Three of these segments, end to end at 44 mm pitch, form the insulating shaft of a 690 V knife switch. Each carries one pole's two copper knives and passes the drive on. From the pole's mid-plane: the knives (100 x 16 x 3 mm, with a 4.3 mm centre hole) cross the shaft on either side of the plane, and close on a 3 mm contact; when open, they must stay slightly closer than that. Behind each knife sits a bowed spring, 15 mm wide, 3.5 mm high when closed, with a 3.2 mm centre hole. Housing bores of 35.2 mm begin 12.25 mm to each side, and fixed contacts come within 20 mm of the axis. The poles must switch within 1° of each other. If a contact sticks, the shaft sees 52 Nm. The switch is made 20,000 times a year, so 60,000 segments are needed.

Everything that turns with the knives must insulate and stay stiff when warm, so the segment is compression moulded in long-fibre SMC. The mould opens along the knife windows, and a slide forms each end.

The middle is 38 mm across and 24 mm long, with 35 mm journals beyond. Two windows, 16.2 mm wide, leave a 2.4 mm rib between them. It holds open knives 0.6 mm closer than the contact is thick, so that they grip as they enter. A 4 mm peg on the rib centres each knife, and a 3 mm nub on the outer wall keeps its spring.

One end is a six-tooth plug, 27 mm over the teeth, and the other is its mate. Play of 0.06 mm a flank, at 12 mm radius, is 0.3° a joint, or 0.6° over three poles. At 52 Nm the plug, 22 mm at its root with a 10 mm core hole, sees about 26 MPa in shear.

The part in CadQuery (millimetres):

```python
"""Rotor. One pole's length of the shaft: a splined plug below, its mate above, and two knife windows with a rib between."""

from math import cos, radians, sin, sqrt, tan
import cadquery as cq

PITCH = 44
DRAFT = 0.75
BAR_T = 3
JOURNAL = 35
ROTOR_D, ROTOR_W, ROTOR_CORE, ROTOR_CORE_FLOOR = 38, 24, 10, -12.5
DRIVE_DRAFT = 0.55  # little draft on driving faces, for little backlash
SPLINE_ROOT, SPLINE_D, SPLINE_W, SPLINE_TEETH, SPLINE_PLAY = 22, 27, 6, 6, 0.06  # the poles switch within 0.6 degrees
SPLINE_FLOOR, ROTOR_END = 11, 23.6  # from the middle of a pole
SPLINE_L = ROTOR_END - SPLINE_FLOOR
SPLINE_GAP = 0.6
KNIFE_W = 16
KNIFE_PLAY = 0.1
KNIFE_LIFT = 0.3  # a contact lifts each knife so far off the rotor's rib
RIB = BAR_T / 2 - KNIFE_LIFT
KNIFE_ROOM = 8  # outer wall of a knife's window
PEG_D = 4
PEG_H = 2.5
NUB_D = 3
NUB_H = 0.7


def slope(depth, angle=DRAFT):
    return depth * tan(radians(angle))


def splined(z, grow, convex, concave):
    """The section of the shaft's couplings at height z, grown all round, with its tip and root corners rounded."""
    flank, root, tip = SPLINE_W / 2 + grow, SPLINE_ROOT / 2 + grow, SPLINE_D / 2 + grow

    # centres of the roundings at the root and at the tip of a tooth along x
    root_y, tip_y = flank + concave, flank - convex
    root_x = sqrt((root + concave) ** 2 - root_y**2)
    tip_x = sqrt((tip - convex) ** 2 - tip_y**2)
    root_k, tip_k = root / (root + concave), tip / (tip - convex)

    def at(tooth, x, y):
        a = radians(360 / SPLINE_TEETH * tooth)
        return (x * cos(a) - y * sin(a), x * sin(a) + y * cos(a))

    section = cq.Workplane("XY", origin=(0, 0, z)).moveTo(root_x, -flank)
    for i in range(SPLINE_TEETH):
        section = (
            section.lineTo(*at(i, tip_x, -flank))
            .tangentArcPoint(at(i, tip_x * tip_k, -tip_y * tip_k), relative=False)
            .tangentArcPoint(at(i, tip_x * tip_k, tip_y * tip_k), relative=False)
            .tangentArcPoint(at(i, tip_x, flank), relative=False)
            .lineTo(*at(i, root_x, flank))
            .tangentArcPoint(at(i, root_x * root_k, root_y * root_k), relative=False)
            .tangentArcPoint(at(i + 1, root_x * root_k, -root_y * root_k), relative=False)
            .tangentArcPoint(at(i + 1, root_x, -flank), relative=False)
        )
    return section.close().val()


def spline(start, play=0):
    """A moulded plug, or with play the room for it, from z = start downward."""
    lean = slope(SPLINE_L, DRIVE_DRAFT)
    end = splined(start - SPLINE_L, play, 0.5 - lean, 0.5 + lean)
    return cq.Solid.makeLoft([end, splined(start, play + lean, 0.5, 0.5)], True)


rim, shoulder = ROTOR_W / 2 - 0.3, ROTOR_END + SPLINE_GAP - PITCH
core_l = ROTOR_CORE_FLOOR - (shoulder - SPLINE_L)
core = cq.Solid.makeCone(
    ROTOR_CORE / 2 + slope(core_l), ROTOR_CORE / 2, core_l, pnt=cq.Vector(0, 0, shoulder - SPLINE_L)
)

windows = (
    cq.Workplane("YZ")
    .placeSketch(
        cq.Sketch()
        .rarray(1, KNIFE_ROOM + RIB, 1, 2)
        .rect(KNIFE_W + 2 * KNIFE_PLAY, KNIFE_ROOM - RIB)
        .reset()
        .vertices()
        .fillet(0.5)
    )
    .extrude(ROTOR_D / 2 + 1, both=True, taper=-DRIVE_DRAFT)
)

peg = cq.Workplane("XY").circle(PEG_D / 2).extrude(RIB + PEG_H, both=True)
nub = cq.Workplane("XY").circle(NUB_D / 2).extrude(NUB_H, both=True)

rotor = (
    cq.Workplane("XZ")
    .polyline([
        (0, shoulder), (JOURNAL / 2, shoulder), (JOURNAL / 2, -ROTOR_W / 2), (ROTOR_D / 2, -rim), (ROTOR_D / 2, rim),
        (JOURNAL / 2, ROTOR_W / 2), (JOURNAL / 2, ROTOR_END), (0, ROTOR_END),
    ])
    .close()
    .revolve(360, (0, 0, 0), (0, 1, 0))
    .union(cq.Workplane(obj=spline(shoulder)))
    .cut(cq.Workplane(obj=core))
    .cut(cq.Workplane(obj=spline(ROTOR_END, SPLINE_PLAY)))
    .cut(windows)
    .union(peg)
    .union(nub.translate((0, 0, -KNIFE_ROOM)))
    .union(nub.translate((0, 0, KNIFE_ROOM)))
)

result = rotor
```
